This link joins a robot's elbow to a wrist pivot 580 mm ahead, carries 19 kg there and sees 412 N m at the elbow at peak and 833 in an emergency stop; 300 are needed a year for dry indoor work. From the elbow axis and the middle plane, a reducer of 123 mm case diameter bolts to the near side at 39 mm with 16 M6 on a 133 mm circle, and its motor to the far side at 39 mm with a 70 mm pilot and four M6 on 90 mm. At the wrist, two 47 mm taper bearings have the backs of their inner rings 29 mm off the middle, between ears 82 mm apart, with a wall 35 mm ahead of the pivot; a wiring box needs four M5 on top, 17 and 77 mm along and 18 mm either side, and a fifth for its earth screw midway between the front two, leads run on forward from it, and a stop bolts to the near side 365 mm along.

Bending falls from 412 N m at the elbow, or 833 in an emergency stop, to almost nothing at the pivot, and every kilogram here also loads the shoulder. So the link is a hollow, tapering A356 box, about 160 mm deep at the elbow and 64 mm at the tip, with side walls of 6 mm. Just ahead of the hub its section modulus is about 70 cm³, so an emergency stop bends it with some 12 MPa, which A356 bears easily. Sand casting gives that shape at 300 a year without costly dies.

The sides are 76 mm apart along the beam and swell to machined faces 78 mm apart at both joints. That leaves 2 mm to each wrist ear. The tip's 32 mm radius clears the wall ahead.

The top is milled as one sloping flat for box, clips and leads. Two threaded openings in it let the mould clamp the long core, and two openings in the far side, cast about 26 mm wide and then bored to 30 mm for their plugs, help to clear the sand. All four are plugged.

Both wrist bearings share one through bore. Circlips in grooves make their shoulders, so the two seats are in line.

The model, in build123d:

```python
"""Forearm."""

import math
from collections import namedtuple
from functools import cache
from build123d import *

X, Y, Z = Vector(1, 0, 0), Vector(0, 1, 0), Vector(0, 0, 1)
PITCH = {3: 0.5, 4: 0.7, 5: 0.8, 6: 1, 8: 1.25, 10: 1.5, 12: 1.75, 14: 2}
DRILL_POINT, JIG_POINT = 140, 118
LEAD = 0.5  # lead-in of seats and spigots
TIGHT = 0.05  # an R7 seat in aluminium is this much under the ring that is pressed in
DRAFT = 1.5
STOCK = 3  # left on cast faces for machining
Holes = namedtuple("Holes", "face points d depth pitch through reamed counterbore countersink point", defaults=(0, False, False, None, 0, DRILL_POINT))
Bore = namedtuple("Bore", "face steps")
FIT = "H7"
Line = namedtuple("Line", "face start end width depth")


def facing(normal, x=0, y=0, z=0):
    return Plane((x, y, z), x_dir=Y if abs(normal.X) > 0.9 else X, z_dir=normal)


def polar(radius, angle):
    return radius * math.cos(math.radians(angle)), radius * math.sin(math.radians(angle))


def ring(count, circle, start=0):
    return [polar(circle / 2, start + 360 * k / count) for k in range(count)]


def grid(dx, dy, x=0, y=0):
    return [(x + i * dx / 2, y + j * dy / 2) for i, j in ((-1, -1), (1, -1), (1, 1), (-1, 1))]


def tapped(face, points, m, depth, through=False, pitch=None):
    return Holes(face, points, m, depth, pitch or PITCH[m], through)


def recesses(face, points, depth):
    """The heads of the fixture's screws sink here while the face is machined."""
    return Holes(face, points, 14, depth, point=JIG_POINT)


def drilled_depth(holes):
    """Taps and reamers need some drilled hole under their tips."""
    return holes.depth if holes.through else holes.depth + 3 * holes.pitch + 1.5 * holes.reamed


def drilled_size(holes):
    return round(holes.d - holes.pitch - 0.2 * holes.reamed + 0.01, 1)


def lean(length, angle=DRAFT):
    return length * math.tan(math.radians(angle))


FOREARM = 580
Motor = namedtuple("Motor", "name frame flange body cap cap_d pilot pilot_h circle screw stator journal bearing bearing_w seal collar shaft shaft_end key bore sockets grams")
MOTOR_80 = Motor("AC servo motor, 80 frame, 220 V 750 W, 2.39 N m at 3000 rpm, 6000 rpm at most, with shaft seal, sockets, 24 V brake and 17-bit multi-turn encoder",
                 80, 8, 112, 28, 68, 70, 3, 90, 6, 70, 25, 47, 12, 35, 5, 19, 35, (6, 20), 0, [(17, 56), (12, 102)], 3300)
Cycloid = namedtuple("Cycloid", "name ratio carrier length body flange flange_z circle count screw plate bolts bolt cranks crank_r crank post pinion bore grams")
ELBOW_GEAR = Cycloid("two-stage cycloidal reducer, size 20E, 121 to 1, 167 N m", 121,
                     105, 60, 123, 145, (13, 33), 133, 16, 6, 20, [(-33, 0), (33, 0), *grid(56, 42)], 10, 2, 27, 22, 26, 14, 20, 4700)
BORECLIP_GROOVE = 49.5  # groove diameter
BORECLIP_SLOT = 1.85  # groove width
TAPER_BORE = 20  # bore
TAPER_OD = 47  # outside diameter
TAPER_T = 15.25  # width in all, back to back
TAPER = (TAPER_BORE, TAPER_OD, TAPER_T)
PRINT_D = 14
PRINT_THREAD = 20
PRINT_PITCH = 1.5
PRINT_WALL = 14
PLUG_THREAD = 8
ELBOW_PAD = (14, 18, 99, -50)  # the elbow's zero mark: height and width, the length of its mate on the lower arm (not used here), and its x and y
RIB_H = 9
CORE_PLUG_H = 6
FOREARM_Y = 39  # half width over its machined faces


def plug_seat(face, d):
    """A spot face, and a seat with a shoulder for a core plug."""
    return Bore(face, [(d + 9, 2), (d, 2 + LEAD + CORE_PLUG_H, FIT)])


FOREARM_WALL = 6
FOREARM_ROWS = [  # distance, bottom, top, half width, and how far the edges are rounded: near bottom, near top, far top, far bottom
    (0, -82, 82, 42, 5, 5, 18, 18), (30, -76, 80, 42, 6, 6, 16, 18), (65, -62, 77, 41.5, 10, 8, 13, 18), (105, -54, 74, 38, 17, 10, 10, 18), (180, -47, 67, 38, 19, 10, 10, 19),
    (330, -39, 54, 38, 17, 10, 10, 17), (440, -35, 45, 38, 15, 10, 10, 15), (510, -33, 39, 38, 12, 9, 9, 12), (550, -32, 35, 41, 6, 6, 6, 6), (FOREARM, -32, 32, 41.5, 4, 4, 4, 4)]
FOREARM_ROOM, FOREARM_CORE_HOLES, FOREARM_PLUG_D, FOREARM_PLUG_BOSS_D = (92, 526), (190, 440), 30, 46
FOREARM_PRINTS = (164, 474)  # the core's side prints in the flat on top
FACET = 0.44  # the lower edges are nearly flat
FOREARM_RIB_X = 260
FOREARM_FACED = 182  # the hub is faced over this length
SPINE_Z, SPINE_SLOPE = 80, 4.8  # the flat on top
SPINE = Plane((0, 0, SPINE_Z), x_dir=(1, 0, -lean(1, SPINE_SLOPE)), z_dir=(lean(1, SPINE_SLOPE), 0, 1))
FOREARM_PRINT_TAPS = tapped(SPINE, [(x, 0) for x in FOREARM_PRINTS], PRINT_THREAD, PRINT_WALL + 2, True, PRINT_PITCH)
ELBOW_ROOM = [(58, -8), (52, -6), (52, 16), (32, 20)]  # radius and y of the grease room
ELBOW_FACE, ELBOW_MOTOR_FACE = facing(-Y, y=-FOREARM_Y), facing(Y, y=FOREARM_Y)
ELBOW_CASE_SEAT = Bore(ELBOW_FACE, [(ELBOW_GEAR.body, 30, FIT)])
ELBOW_CASE_TAPS = tapped(ELBOW_FACE, ring(ELBOW_GEAR.count, ELBOW_GEAR.circle, 11.25), ELBOW_GEAR.screw, 12)
ELBOW_MOTOR_SEAT = Bore(ELBOW_MOTOR_FACE, [(MOTOR_80.pilot, FOREARM_Y - ELBOW_ROOM[-1][1] + 3, FIT)])
ELBOW_MOTOR_TAPS = tapped(ELBOW_MOTOR_FACE, ring(4, MOTOR_80.circle, 45), MOTOR_80.screw, 14)
ELBOW_PORTS = tapped(ELBOW_MOTOR_FACE.offset(-7), ring(2, 93, 90), PLUG_THREAD, 16, True, 1)
ELBOW_PORT_MOUTHS = recesses(ELBOW_MOTOR_FACE, ELBOW_PORTS.points, 5)
FOREARM_LINE = Line(facing(-Y, ELBOW_PAD[2], ELBOW_PAD[3]), (-ELBOW_PAD[0], 0), (ELBOW_PAD[0], 0), 4, 2)
TIP_CONE_Y = 29
TIP_CUP_Y = TIP_CONE_Y - TAPER[2]  # each cup stands on a circlip, so that their seats are one bore
TIP_BORES = [Bore(facing(side * Y, FOREARM, side * FOREARM_Y), [(TAPER[1] - TIGHT, FOREARM_Y + 1, FIT)]) for side in (-1, 1)]
TIP_GROOVES = [facing(-Y, FOREARM, y) for y in (BORECLIP_SLOT - TIP_CUP_Y, TIP_CUP_Y)]
TIP_HOLD = Holes(ELBOW_FACE, [(FOREARM - 40, 0)], 6.8, 2 * FOREARM_Y, through=True)  # for the fixture's screw, behind the carrier's ears
TIP_HOLD_MOUTHS = [recesses(face, TIP_HOLD.points, 5) for face in (ELBOW_FACE, ELBOW_MOTOR_FACE)]
FOREARM_PLUG_SEATS = [plug_seat(facing(Y, x, 38, 8), FOREARM_PLUG_D) for x in FOREARM_CORE_HOLES]
CLIP_X, CLIP_Y, CLIP_SPAN = [212 + 96 * k for k in range(4)], -9, 28
CLIP_TAPS = tapped(SPINE, [(x, CLIP_Y + side * CLIP_SPAN / 2) for x in CLIP_X for side in (-1, 1)], 4, 9, through=True)
STOP_X = 365
STOP_Y = -40
STOP_ROOT = (30, 14)
STOP_ROOT_Z = (-14, 22)
STOP_FACE = facing(-Y, STOP_X, STOP_Y)
STOP_TAPS = tapped(STOP_FACE, [(-7.5, 12), (7.5, 12)], 6, 13)
BOX_X = 52
BRACKET_SCREWS = grid(60, 36, x=-5)
BRACKET_TAPS = tapped(SPINE, [(BOX_X + x, y) for x, y in BRACKET_SCREWS], 5, 10)
BOX_EARTH_AT = (25, 0)
BOX_EARTH_TAP = tapped(SPINE, [(BOX_X + BOX_EARTH_AT[0], BOX_EARTH_AT[1])], 5, 12)


def outline(points, plane=Plane.XY):
    """A face through points (u, v); a third number rounds that corner."""
    face = Face(Wire.make_polygon([p[:2] for p in points]))
    for p in points:
        if len(p) > 2:
            face = face.fillet_2d(p[2], [face.vertices().sort_by_distance((*p[:2], 0))[0]])
    return plane * (face if face.normal_at().Z > 0 else -face)


def rounded_rect(w, h, r, plane=Plane.XY, x=0, y=0):
    return outline([(*p, r) for p in grid(w, h, x, y)], plane)


def disc(d, plane=Plane.XY):
    return Face(Wire.make_circle(d / 2, plane))


def turn(points, plane=Plane.XY, mode=Mode.ADD):
    """Revolves points (radius, z) about the plane's normal."""
    revolve(outline(points, plane * Plane.XZ.location), axis=Axis(plane.origin, plane.z_dir), mode=mode)


def solid(profile):
    """A turned outline, closed along its axis."""
    return [(0, profile[0][1]), *profile, (0, profile[-1][1])]


def sleeve(bore, outside, z0, z1):
    return [(bore / 2, z0), (outside / 2, z0), (outside / 2, z1), (bore / 2, z1)]


def bore_profile(bore):
    """(radius, z) from the mouth inward."""
    points, z = [], 0
    for d, depth, *fit in bore.steps:
        points += [(d / 2 + LEAD, z), (d / 2, z - LEAD)] if fit else [(d / 2, z)]
        z = -depth
        points.append((d / 2, z))
    return points


def cut_bores(*bores, above=2 * STOCK):
    for bore in bores:
        points = bore_profile(bore)
        straight = points[0][0] == points[1][0]
        turn(solid([(points[0][0], above), *points[straight:]]), bore.face, Mode.SUBTRACT)


def hole_profile(holes):
    r, core = holes.d / 2, drilled_size(holes) / 2
    if holes.counterbore:
        mouth = [(holes.counterbore[0] / 2, 2), (holes.counterbore[0] / 2, -holes.counterbore[1]), (r, -holes.counterbore[1])]
    elif holes.countersink:
        mouth = [(holes.countersink / 2, 2), (holes.countersink / 2, 0), (r, r - holes.countersink / 2)]
    else:
        mouth = [(r, 2)]
    if holes.through:
        return solid([*mouth, (r, -holes.depth - 2)])
    end = -drilled_depth(holes)
    return [(0, 2), *mouth, (r, -holes.depth), (core, -holes.depth), (core, end), (0, end - core / lean(1, holes.point / 2))]


def cut_holes(*patterns):
    for holes in patterns:
        tool = Solid.revolve(outline(hole_profile(holes), Plane.XZ), 360, Axis.Z)
        with Locations(*places(holes)):
            add(tool, mode=Mode.SUBTRACT)


def cut_lines(*lines):
    for line in lines:
        (ax, ay), (bx, by) = line.start, line.end
        with BuildSketch(line.face.offset(2)) as slot:
            SlotCenterPoint(((ax + bx) / 2, (ay + by) / 2), (bx, by), line.width)
        extrude(slot.sketch, amount=-line.depth - 2, mode=Mode.SUBTRACT)


def cut_clip_grooves(*floors):
    for floor in floors:
        turn(sleeve(TAPER[1] - 2, BORECLIP_GROOVE, 0, BORECLIP_SLOT), floor, Mode.SUBTRACT)


def cut_flat(face, amount=4 * STOCK):
    """Machines off all that stands above this face."""
    extrude(face, amount=amount, mode=Mode.SUBTRACT)


def places(holes, lift=0):
    return [holes.face.location * Pos(x, y, lift) for x, y in holes.points]


def cone(d, plane, height, draft=DRAFT, mode=Mode.ADD, edge=0):
    """A drafted boss or pocket: d across on the plane, narrower at its end."""
    turn([(0, 0), (d / 2, 0), (d / 2 - lean(abs(height), draft), height, edge)[:3 if edge else 2], (0, height)], plane, mode)


def between(rows, at):
    """The row at this place, on curves that pass through the rows without overshoot and start and end level."""
    k = max(i for i, row in enumerate(rows[:-1]) if row[0] <= at or i == 0)
    h = rows[k + 1][0] - rows[k][0]
    t = (at - rows[k][0]) / h

    def slope(i, c):
        if i in (0, len(rows) - 1):
            return 0
        p, q = ((b[c] - a[c]) / (b[0] - a[0]) for a, b in (rows[i - 1:i + 1], rows[i:i + 2]))
        return 2 * p * q / (p + q) if p * q > 0 else 0

    return (at, *((1 + 2 * t) * (1 - t) ** 2 * rows[k][c] + t * (1 - t) ** 2 * h * slope(k, c) + t * t * (3 - 2 * t) * rows[k + 1][c] + t * t * (t - 1) * h * slope(k + 1, c)
                  for c in range(1, len(rows[0]))))


def stations(rows, start, end, step=20):
    count = round((end - start) / step)
    return [between(rows, start + (end - start) * k / count) for k in range(count + 1)]


def link_section(plane, u0, u1, y0, y1, parting, edges, cuts=(0.32, 0.32, 0.32, 0.32)):
    """Section of a cast link, widest at the parting. edges: how far each corner is rounded, from (u0, y0) round by (u1, y0). cuts: 0.5 would be a flat."""
    corners = []
    for (u, su, y, sy), e, cut in zip(((u0, 1, y0, 1), (u1, -1, y0, 1), (u1, -1, y1, -1), (u0, 1, y1, -1)), edges, cuts):
        u += su * lean(abs(y + sy * e - parting))
        corners.append([(u, y + sy * e), (u + su * cut * e, y + sy * cut * e), (u + su * e, y)][::su * sy])
    a, b, c, d = corners
    lines = [(a[2], b[0]), (b[2], (u1, parting)), ((u1, parting), c[0]), (c[2], d[0]), (d[2], (u0, parting)), ((u0, parting), a[0])]
    arcs = [Edge.make_three_point_arc(*corner) for corner in corners]
    lines = [Edge.make_line(*line) for line in lines]
    return plane * Face(Wire([arcs[0], lines[0], arcs[1], lines[1], lines[2], arcs[2], lines[3], arcs[3], lines[4], lines[5]]))


def round_end(section, centre, keep):
    """Closes a link with half a turn of its last section about the joint's axis."""
    half = section.split(Plane(centre, z_dir=keep), keep=Keep.TOP)
    revolve(half, axis=Axis(centre, Y), revolution_arc=180)


def add_side_print(face):
    """The core reaches out through a boss, so that the two halves of the mould clamp it."""
    cone(PRINT_THREAD + 18, face, -PRINT_WALL, draft=12, mode=Mode.SUBTRACT, edge=2)
    cone(PRINT_D, face.offset(-PRINT_WALL - 2), PRINT_WALL + 32, draft=0)


def forearm_section(row, wall=0):
    x, bottom, top, half, *edges = row
    half = min(half, FOREARM_Y - 1) if wall else half
    return link_section(Plane((x, 0, 0), x_dir=Z, z_dir=-X), bottom + wall, top - 1.6 * wall, wall - half, half - wall, 0, [max(e - 0.55 * wall, min(e, 3)) for e in edges],
                        (FACET, 0.32, 0.32, FACET))


@cache
def forearm_skin():
    sections = [forearm_section(row) for row in stations(FOREARM_ROWS, 0, FOREARM)]
    with BuildPart() as arm:
        loft(sections)
        round_end(sections[0], (0, 0, 0), -Z)
        round_end(sections[-1], (FOREARM, 0, 0), Z)
        extrude(rounded_rect(STOP_ROOT[0] + 6, STOP_ROOT_Z[1] - STOP_ROOT_Z[0] + 6, 5, STOP_FACE.offset(-5), y=sum(STOP_ROOT_Z) / 2), amount=7, taper=5)
        extrude(rounded_rect(ELBOW_PAD[0], ELBOW_PAD[0], 2, facing(-Y, ELBOW_PAD[2], -30)), amount=-30 - ELBOW_PAD[3], taper=DRAFT)
    return arm.part


@cache
def forearm_cores():
    with BuildPart() as beam:
        loft([forearm_section(row, FOREARM_WALL) for row in stations(FOREARM_ROWS, *FOREARM_ROOM)])
        row = between(FOREARM_ROWS, FOREARM_RIB_X)
        extrude(forearm_section(row).cut(forearm_section(row, FOREARM_WALL + RIB_H)), amount=FOREARM_WALL / 2, both=True, mode=Mode.SUBTRACT)
        extrude(rounded_rect(STOP_ROOT[0] + 6, 22, 6, STOP_FACE, y=STOP_TAPS.points[0][1]), amount=-21, taper=8, mode=Mode.SUBTRACT)
        for seat in FOREARM_PLUG_SEATS:
            cone(FOREARM_PLUG_BOSS_D, seat.face, -12, draft=12, mode=Mode.SUBTRACT, edge=2)
            cone(FOREARM_PLUG_D - 4, seat.face.offset(-15), 45)
        for at in places(FOREARM_PRINT_TAPS):
            add_side_print(Plane(at))
    with BuildPart() as hub:
        turn(solid([(ELBOW_ROOM[0][0], -FOREARM_Y - 25), *ELBOW_ROOM[:2], *((*p, 4) for p in ELBOW_ROOM[2:]), (ELBOW_ROOM[-1][0], FOREARM_Y + 25)]), facing(Y))
    return beam.part, hub.part


with BuildPart() as arm:
    add(forearm_skin())
    add(forearm_cores(), mode=Mode.SUBTRACT)
    for side in (-1, 1):
        cut_flat(rounded_rect(FOREARM_FACED, FOREARM_FACED, 1, facing(side * Y, y=side * FOREARM_Y)))
        cut_flat(rounded_rect(160, 160, 1, facing(side * Y, FOREARM, side * FOREARM_Y)))
    cut_flat(rounded_rect(3 * FOREARM, 4 * FOREARM_Y, 1, SPINE))
    cut_flat(disc(80, STOP_FACE))
    cut_bores(ELBOW_CASE_SEAT, ELBOW_MOTOR_SEAT, *TIP_BORES, *FOREARM_PLUG_SEATS)
    cut_clip_grooves(*TIP_GROOVES)
    cut_lines(FOREARM_LINE)
    cut_holes(ELBOW_CASE_TAPS, ELBOW_MOTOR_TAPS, ELBOW_PORTS, ELBOW_PORT_MOUTHS, CLIP_TAPS, BRACKET_TAPS, BOX_EARTH_TAP, STOP_TAPS, FOREARM_PRINT_TAPS, TIP_HOLD, *TIP_HOLD_MOUTHS)

result = arm.part
```
